Close the water tray over a pool cleaner's pump, and lead about 4.5 l/s up out of it to a seal in the deck above. The impeller, 74 mm across and centred at y 50, must come out upward through your part for service.

Positions are from the middle plane (x), the front axle (y) and the pool floor (z). The tray's rim lies at z 227; its outline runs through (±53, 3), (±60, 62), (±153, 106), (±153, 181) and (±122, 139), and its ends face hull walls half a millimetre away. The corners at (±53, 3), (±60, 62) and (±122, 139) are rounded by 22, 20 and 12 mm. Inside it are four bosses for 4.2 mm screws, tops at z 204, at (±75, 92) and (±58, 126). The seal is soft sponge, 6 mm wide and 5 mm thick, with its underside at z 244. It follows a rectangle of x ±45 and y 7 to 130, with corner radii of 16 mm at y 7 and 8 mm at y 130. The deck's underside is at z 246.

Submerged, out of the sun, 30,000 a year.

It is a flat plate with a short chimney. The plate is 2.5 mm thick and follows the tray's rim, ends included.

The chimney stands on the seal's rectangle, 90 x 123 mm outside with 2.2 mm walls. Inside that leaves about 85 x 118 mm, so the 74 mm impeller passes, and the water rises at under 0.5 m/s. Its edge ends at z 245.5, which presses 1.5 mm into the 5 mm sponge. That takes up the height errors of the parts between, where a hard joint would leak or jam.

Four cups reach down from the plate to the tray's bosses, and the screw heads lie on their floors. The inside corners at the chimney's foot, and under the plate round the cups, have a radius of 1.25 mm. Those round the floors inside the cups are drawn sharp; they need 0.6 mm before the mould is cut, which still clears the 8 mm screw heads.

It is an ABS moulding in two halves, parted in the plate. Both faces of the chimney lean the same way, by 0.6 degrees, so its wall keeps an even thickness and no slide is needed.

The part in CadQuery (millimetres):

```python
"""Manifold cover. Its duct stands over the impeller, which comes out through it."""

import cadquery as cq

WALL = 2.5  # covers
HULL = 3  # thickness of the hull walls beside the plate's ends
DRAFT = 0.6
CORNER = WALL / 2
CLEAR = 4.6
WELL = 9.6
TUB_LOW, TUB_TOP = (24, 150, -8, 355.5), (234, 157, -10.5, 358)
FLOOR_Z, CREASE_Z = TUB_LOW[0], TUB_TOP[0]
MANIFOLD_Z = (190, 227)
MANIFOLD_GAP = 0.45
MANIFOLD_PLAN = ((53, 3, 22), (60, 62, 20), (170, 114, 0), (170, 204, 0), (122, 139, 12))
MANIFOLD_SCREWS = ((-75, 92), (75, 92), (-58, 126), (58, 126))
CHIMNEY_HALF, CHIMNEY_Y, DUCT_Y, DUCT_Z = 45, (84, 130), 7, 245.5


def both(corners):
    """Corners on the +u side, completed by their mirror image."""
    return [*corners, *((-c[0], *c[1:]) for c in reversed(corners) if c[0])]


def tub_side(z):
    return TUB_LOW[1] + (TUB_TOP[1] - TUB_LOW[1]) * (z - FLOOR_Z) / (CREASE_Z - FLOOR_Z)


def duct(start, inset=0.0):
    """The duct's block from start up to its mouth, shrinking by the draft on its way."""
    plan = (
        cq.Sketch()
        .push([(0, (DUCT_Y + CHIMNEY_Y[1]) / 2)])
        .rect(2 * (CHIMNEY_HALF - inset), CHIMNEY_Y[1] - DUCT_Y - 2 * inset)
        .reset()
        .vertices("<Y")
        .fillet(16 - inset)
        .reset()
        .vertices(">Y")
        .fillet(8 - inset)
        .reset()
    )
    return cq.Workplane("XY", origin=(0, 0, start)).placeSketch(plan).extrude(DUCT_Z - start, taper=DRAFT)


def manifold_ends():
    low, top = MANIFOLD_Z
    points = both([(tub_side(z) - HULL - MANIFOLD_GAP, z) for z in (low, top + WALL)])
    return cq.Workplane("XZ").polyline(points).close().extrude(-300)


def manifold_cups(inset=0.0):
    """The sunk screw seats; with an inset, what lies that far inside their skin."""
    start = MANIFOLD_Z[0] + 14 + inset
    return (
        cq.Workplane("XY", origin=(0, 0, start))
        .pushPoints(MANIFOLD_SCREWS)
        .circle(WELL / 2 + WALL - inset)
        .extrude(MANIFOLD_Z[1] + WALL - start, taper=-1)
    )


low = MANIFOLD_Z[1]

# plate
plate = (
    cq.Workplane("XY", origin=(0, 0, low))
    .polyline([c[:2] for c in both(MANIFOLD_PLAN)])
    .close()
    .extrude(WALL)
)
for _, y, r in MANIFOLD_PLAN:
    if r:
        plate = plate.edges("|Z").filter(lambda e: abs(e.Center().y - y) < 0.01).fillet(r)

cover = plate.intersect(manifold_ends()).union(duct(low + 1)).union(manifold_cups())

# inside corners: around the duct on top of the plate, around the cups below it
top = low + WALL
duct_foot = cover.edges(
    cq.selectors.BoxSelector(
        (-CHIMNEY_HALF - 1, DUCT_Y - 1, top - 0.5),
        (CHIMNEY_HALF + 1, CHIMNEY_Y[1] + 1, top + 0.5),
        boundingbox=True,
    )
)
cup_rims = cover.edges("%CIRCLE").filter(
    lambda e: abs(e.Center().z - low) < 0.01 and e.radius() < WELL / 2 + WALL + 1
)
cover = cover.newObject(duct_foot.vals() + cup_rims.vals()).fillet(CORNER)

# duct opening, screw wells and screw holes
screw_holes = (
    cq.Workplane("XY", origin=(0, 0, MANIFOLD_Z[0] + 14))
    .pushPoints(MANIFOLD_SCREWS)
    .circle(CLEAR / 2)
    .extrude(4)
)
result = cover.cut(duct(low, 2.2)).cut(manifold_cups(WALL)).cut(screw_holes)
```
